Each finger of a centring gripper turns on a hub, which takes torque from a gear wheel and passes it to the finger's arm. Measure from the face under the arm, z = 0, z toward the robot.

From front to back it meets:

- the arm, with two M3 screws at x = ±7.5 mm and a tongue 1.5 mm high. The tongue is rounded about the screws, 7.46 mm wide at +x and 5.96 mm at −x;
- a cover with a 35 mm opening at z 0.5 to 2;
- a bearing 25 × 37 × 7 at z 2 to 9;
- the wheel, 10 mm bore, at z 9 to 15, with M3 screws at radius 9.5 (30/150/270°) and a 3 mm dowel at 90°;
- a bearing 10 × 26 × 8 at z 15 to 23.

Torque is 3.6 N m. The rear bearing reacts with 0.53 kN, or 1.6 kN if one finger takes the whole drive. 1,500 a year.

The rear journal is the slender part. At the step to the front journal, 0.53 kN acts 10 mm away: 5.3 N m on a 10 mm round is a nominal 54 MPa, or about 160 MPa with one finger taking everything. The corner of the step raises this about 2.6 times at a radius of 0.3 mm, to 140 and 420 MPa. 42CrMo4 bar, bought at about 30 HRC, yields at about 700 MPa and carries that without later heat treatment.

Sharp inner corners at the ends of the journals can't be cut by a grinding wheel, and would raise the stress further. So the step to the rear journal has a 0.3 mm radius, which the 0.5 mm chamfer in the wheel's bore clears, and the corner at the 28 mm shoulder one of 0.2 mm, which stays inside the bearing's own 0.3 mm corner.

Both journals are turned and then ground in one chucking, so the bearings and the wheel share one axis. They are a few micrometres over 25 and 10 mm, for a light press fit.

In front, a 34 mm disc fills the cover's opening with a 0.5 mm gap and stands 0.5 mm proud, so the arm clears the cover. Behind it a 28 mm shoulder touches only the bearing's inner ring.

The arm's tongue drops into a slot 1.7 mm deep with the same taper, which carries the torque and accepts the arm one way round only. The arm's screw holes are tapped right through the 9 mm head. The surface is blackened.

The part in FreeCAD (millimetres):

```python
"""Hub. Origin on the face that carries the arm."""

from math import acos, cos, degrees, radians, sin, tan
import FreeCAD as App
import Part
from FreeCAD import Vector

PITCH = {2.5: 0.45, 3: 0.5, 4: 0.7}
TAP_DEPTH, TAP_ROOM, REAM_ROOM, DRILL_POINT = 6.5, 1.5, 0.6, 140
DOWEL_D = 3
DOWEL_DEPTH = 4.5
REAM_STOCK = 0.2
PIN_GRIP = 0.01  # an m6 pin is pressed into a hole reamed this much under size, and slips into one at size
LEAD_IN = 0.5
SMALL_LEAD_IN = 0.3
FRONT_BEARING = (25, 37, 7)
REAR_BEARING = (10, 26, 8)
HUB_JOURNAL_D = FRONT_BEARING[0] + 0.006
HUB_END_D = REAR_BEARING[0] + 0.004
OPENING_T = 1.5
WHEEL_W = 6
WHEEL_BOSS_H = 0.5
WHEEL_SCREW_R = 9.5
WHEEL_T = WHEEL_W + WHEEL_BOSS_H
WHEEL_RECESS_DEPTH = 1
WHEEL_WEB_T = WHEEL_T - WHEEL_RECESS_DEPTH
WHEEL_SEAT_T = WHEEL_WEB_T + WHEEL_BOSS_H
WHEEL_SCREW_ANGLES, WHEEL_DOWEL_ANGLE = (30, 150, 270), 90
HUB_D, HUB_PROUD, HUB_DISC_T = 34, 0.5, 1.5
SHOULDER_D = 28  # touches the inner ring only
SHOULDER_CORNER_R = 0.2  # stays inside the front bearing's own corner
STEP_CORNER_R = 0.3  # clears the chamfer in the wheel's bore
HUB_JOURNAL_FROM = HUB_PROUD + OPENING_T
HUB_T = HUB_JOURNAL_FROM + FRONT_BEARING[2]
HUB_L = HUB_T + WHEEL_SEAT_T + REAR_BEARING[2] - 0.3
HUB_TAP_DEPTH = 4.5
TENON_W = 7.5
TENON_TAIL_W = 6
SLOT_DEPTH = 1.7
ARM_SCREW_PITCH = 15


def polar(r, angle):
    return r * cos(radians(angle)), r * sin(radians(angle))


def ring(r, angles):
    return [polar(r, a) for a in angles]


WHEEL_SCREWS, WHEEL_DOWEL = ring(WHEEL_SCREW_R, WHEEL_SCREW_ANGLES), polar(WHEEL_SCREW_R, WHEEL_DOWEL_ANGLE)
ARM_SCREWS = [(-ARM_SCREW_PITCH / 2, 0), (ARM_SCREW_PITCH / 2, 0)]


def section(points):
    """Half section (radius, height) for a revolve about z."""
    corners = [Vector(r, 0, z) for r, z in points]
    return Part.Face(Part.makePolygon(corners + corners[:1]))


def blind_hole(d, depth, drill_d, drill_depth):
    """A tapped or reamed hole down from z = 0, with its deeper pilot hole and the drill's point."""
    point = drill_d / 2 / tan(radians(DRILL_POINT / 2))
    half = section([(0, 0), (d / 2, 0), (d / 2, -depth), (drill_d / 2, -depth), (drill_d / 2, -drill_depth), (0, -drill_depth - point)])
    return half.revolve(Vector(0, 0, 0), Vector(0, 0, 1), 360)


def tapped_hole(d, depth=TAP_DEPTH):
    return blind_hole(d, depth, d - PITCH[d], depth + TAP_ROOM)


def dowel_hole(depth=DOWEL_DEPTH, grip=0, d=DOWEL_D):
    return blind_hole(d - grip, depth, d - REAM_STOCK, depth + REAM_ROOM)


def tenon_outline(play=0):
    """Tapers toward the arm's tail, so that the arm seats one way round only."""
    (tail_x, _), (nose_x, _) = ARM_SCREWS
    tail_r, nose_r = (TENON_TAIL_W - play) / 2, (TENON_W - play) / 2
    flank = degrees(acos((tail_r - nose_r) / ARM_SCREW_PITCH))
    (tx, ty), (nx, ny) = polar(tail_r, flank), polar(nose_r, flank)
    nose_start, nose_end = Vector(nose_x + nx, -ny, 0), Vector(nose_x + nx, ny, 0)
    tail_start, tail_end = Vector(tail_x + tx, ty, 0), Vector(tail_x + tx, -ty, 0)
    nose = Part.Arc(nose_start, Vector(nose_x + nose_r, 0, 0), nose_end)
    tail = Part.Arc(tail_start, Vector(tail_x - tail_r, 0, 0), tail_end)
    return Part.Face(Part.Wire([
        nose.toShape(),
        Part.LineSegment(nose_end, tail_start).toShape(),
        tail.toShape(),
        Part.LineSegment(tail_end, nose_start).toShape(),
    ]))


disc, journal, end, c = HUB_D / 2, HUB_JOURNAL_D / 2, HUB_END_D / 2, SMALL_LEAD_IN
hub = section([(0, 0), (disc - c, 0), (disc, c), (disc, HUB_DISC_T), (SHOULDER_D / 2, HUB_DISC_T), (SHOULDER_D / 2, HUB_JOURNAL_FROM),
               (journal, HUB_JOURNAL_FROM), (journal, HUB_T - LEAD_IN), (journal - LEAD_IN, HUB_T), (end, HUB_T),
               (end, HUB_L - LEAD_IN), (end - LEAD_IN, HUB_L), (0, HUB_L)]).revolve(Vector(0, 0, 0), Vector(0, 0, 1), 360)
for r, z, corner_r in ((journal, HUB_JOURNAL_FROM, SHOULDER_CORNER_R), (end, HUB_T, STEP_CORNER_R)):  # where the ground journals meet their shoulders
    corner = [e for e in hub.Edges
              if isinstance(e.Curve, Part.Circle) and abs(e.Curve.Radius - r) + abs(e.Curve.Center.z - z) < 0.01]
    hub = hub.makeFillet(corner_r, corner)
hub = hub.cut(tenon_outline().extrude(Vector(0, 0, SLOT_DEPTH)))  # takes the arm's tenon
for x, y in ARM_SCREWS:
    hub = hub.cut(Part.makeCylinder(3 / 2, HUB_T, Vector(x, y, 0)))
for x, y in WHEEL_SCREWS:
    hub = hub.cut(tapped_hole(3, HUB_TAP_DEPTH).translated(Vector(x, y, HUB_T)))
hub = hub.cut(dowel_hole(grip=PIN_GRIP).translated(Vector(*WHEEL_DOWEL, HUB_T)))

result = hub
Part.show(result)
```
